We need the stiff inner layer of a drum lampshade. It should spread the light evenly and give the linen outside something to lie on.

It goes round two hoops of 4 mm steel wire, 244.8 mm in outer radius, with their centrelines 256.4 mm apart. It is fixed to them with tape 0.1 mm thick. The linen is 0.3 mm thick and covers the whole outer face. Hoop diameters vary by a millimetre or so, and the layer must still close neatly at one seam, which faces the wall of the room. A 150 W bulb, 67 mm across, burns on the axis for whole evenings. Quantity: 10,000 a year.

White PET sheet, 0.5 mm thick, diffuses the light, rolls easily and holds a smooth curve between the hoops. The bulb's surface is about 210 mm away. Spread over a sphere of the wall's own 245 mm radius, 150 W comes to about 200 W/m², which should warm the sheet only mildly; a long burn has to confirm it.

The sheet is cut flat, laminated with the linen and rolled on. Its inner radius is 244.9 mm, and it is 256.4 mm high, so each edge ends level with the middle of a hoop.

The seam is a lap of about 14.5 mm. A hoop 1 mm larger takes 3.1 mm more sheet, and the lap gives that up without a gap. The inner end has to pass behind the outer one, where the hoops would be in its way. I therefore cut that end down to 252.4 mm, the clear height between the wires, and it runs inward between them.

The model, in CadQuery:

```python
"""Shade wall. The stiff white backing."""

from math import degrees, radians, sin
import cadquery as cq

SHADE_D = 492
SHADE_H = 262
CLOTH_T = 0.3
WALL_T = 0.5
HOOP_WIRE = 4
TAPE_T = 0.1
LAP_W = 15
TUCK = 7.5
TUCK_ANGLE = 30
COVER_R = SHADE_D / 2 - 2 * CLOTH_T
WALL_R = COVER_R - WALL_T
RIM_R = (HOOP_WIRE + WALL_T + CLOTH_T) / 2 + TAPE_T
HOOP_PITCH = SHADE_H - 2 * (RIM_R + CLOTH_T)
TUCK_H = HOOP_PITCH - HOOP_WIRE
LAP_ANGLE = degrees((LAP_W + TUCK * sin(radians(TUCK_ANGLE))) / WALL_R)
r = WALL_R
t = WALL_T

wall = (
    cq.Workplane("XZ")
    .moveTo(r + t / 2, 0)
    .rect(t, HOOP_PITCH)
    .revolve(360 - TUCK_ANGLE, (0, 0, 0), (0, -1, 0))
)
tuck = (
    cq.Workplane("XZ")
    .moveTo(r + t / 2, 0)
    .rect(t, TUCK_H)
    .revolve(TUCK_ANGLE + LAP_ANGLE, (TUCK, 0, 0), (TUCK, 1, 0))
)

result = wall.union(tuck)
```
